Design the pressure disc for two slipping couplings in a labeling head, one on the label reel and one on the liner rewind; a single design should serve both. It sits on a steel spindle of 11.97 mm diameter with one flat, 5.2 mm from the axis, and must turn with the spindle yet slide along it. On one side it rubs on a lining ring of 40 mm outside diameter, bored 22 mm (cork) or 29 mm (felt). On the other side a coil spring presses, with 15 or 14 mm inside diameter and up to 62 N. The highest torque is 0.3 N m, dry. Yearly quantity: 240.

The disc must do two things at once: present a smooth, rust-free face to the lining, and pass torque to the spindle while free to slide. A laser-cut blank of 304 with a D-shaped hole does both in one piece, with no key or pin.

The outside is 40 mm, the same as both linings, so neither wears a step at the rim. The hole is 12.24 mm across with its flat 5.32 mm from the axis. That leaves 0.12 to 0.14 mm all round, enough to slide after tumbling has taken off the burr. The hole is also smaller than either spring's inside, so the last coil rests on metal.

The flat is about 5.9 mm wide, so torque acts near its edge at 3 mm radius: 0.3/0.003 = 100 N. The 3 mm thickness spreads that along the flat and keeps the disc level under the spring.

The model, in build123d:

```python
"""Clutch plate."""

from build123d import *

TAIL_FLAT = 5.2
CLUTCH_D = 40
CLUTCH_T = 3
ON_BASE = (Align.CENTER, Align.CENTER, Align.MIN)

with BuildPart() as plate:
    Cylinder(CLUTCH_D / 2, CLUTCH_T, align=ON_BASE)
    with BuildSketch():  # a D hole for the spindle's flat
        Circle(6.12)
        with Locations((TAIL_FLAT + 0.12, 0)):
            Rectangle(5, 15, align=(Align.MIN, Align.CENTER), mode=Mode.SUBTRACT)
    extrude(amount=CLUTCH_T, mode=Mode.SUBTRACT)

result = plate.part
```
